A one-tonne welding positioner tilts on two short shafts, each in a greased bronze bush in a side plate, and the outer end of each bore needs a closure through which the joint can be greased. Measured inward from the plate's outer face, the 70 mm bore is open for 3 mm before the bush begins, and the 60 mm shaft ends 4.2 mm deep; the plate is 12 mm thick and has four M6 threads on a 96 mm circle about the pivot, at 45° to the horizontal. The closure takes no thrust, but it sits among spatter and grinding dust and must accept an M6 grease nipple; 120 are needed a year.

Nothing pushes on this cap, so sealing and greasing shape it. It is turned from a sawn disc of S355. A spigot of 69.9 mm centres it in the 70 mm bore. The spigot is 2 mm long, which stays 1 mm off the bush and 2 mm off the shaft, and leaves a space for grease to reach the joint.

The flange is 110 mm across, to cover the screw circle, and 10 mm thick. Counterbores 6.5 mm deep sink the M6 heads and leave 3.5 mm under them, so an M6 × 12 screw has 8.5 mm in the plate. A recess 56 mm wide and 5 mm deep sets the nipple's foot below the face and gives a grease gun's coupler room. Under it, 7 mm of metal remain for the nipple's thread.

CAD program (CadQuery, mm):

```python
"""Pivot cap."""

import cadquery as cq

BUSH_D = 70
CAP_D, CAP_T, CAP_RECESS, CAP_BOLTS = 110, 10, 56, 96
CLEAR = {3: 3.4, 4: 4.5, 5: 5.5, 6: 6.6, 8: 9, 10: 11, 12: 13.5, 14: 15.5, 16: 17.5}
COUNTERBORE = {6: (11, 6.5), 10: (18, 11), 12: (20, 13), 16: (26, 17)}

spigot = cq.Workplane("XY").workplane(offset=-2).circle((BUSH_D - 0.1) / 2).extrude(2).edges("<Z").chamfer(0.8)

cap = (
    cq.Workplane("XY")
    .circle(CAP_D / 2)
    .extrude(CAP_T)
    .edges("<Z or >Z")
    .chamfer(0.8)
    .union(spigot)
    .faces(">Z")
    .workplane(origin=(0, 0, CAP_T))
    .hole(CAP_RECESS, 5)
    .faces(">Z")
    .workplane(origin=(0, 0, CAP_T))
    .hole(6)
    .faces(">Z")
    .workplane(origin=(0, 0, CAP_T))
    .polarArray(CAP_BOLTS / 2, 45, 360, 4)
    .cboreHole(CLEAR[6], *COUNTERBORE[6])
)

result = cap
```
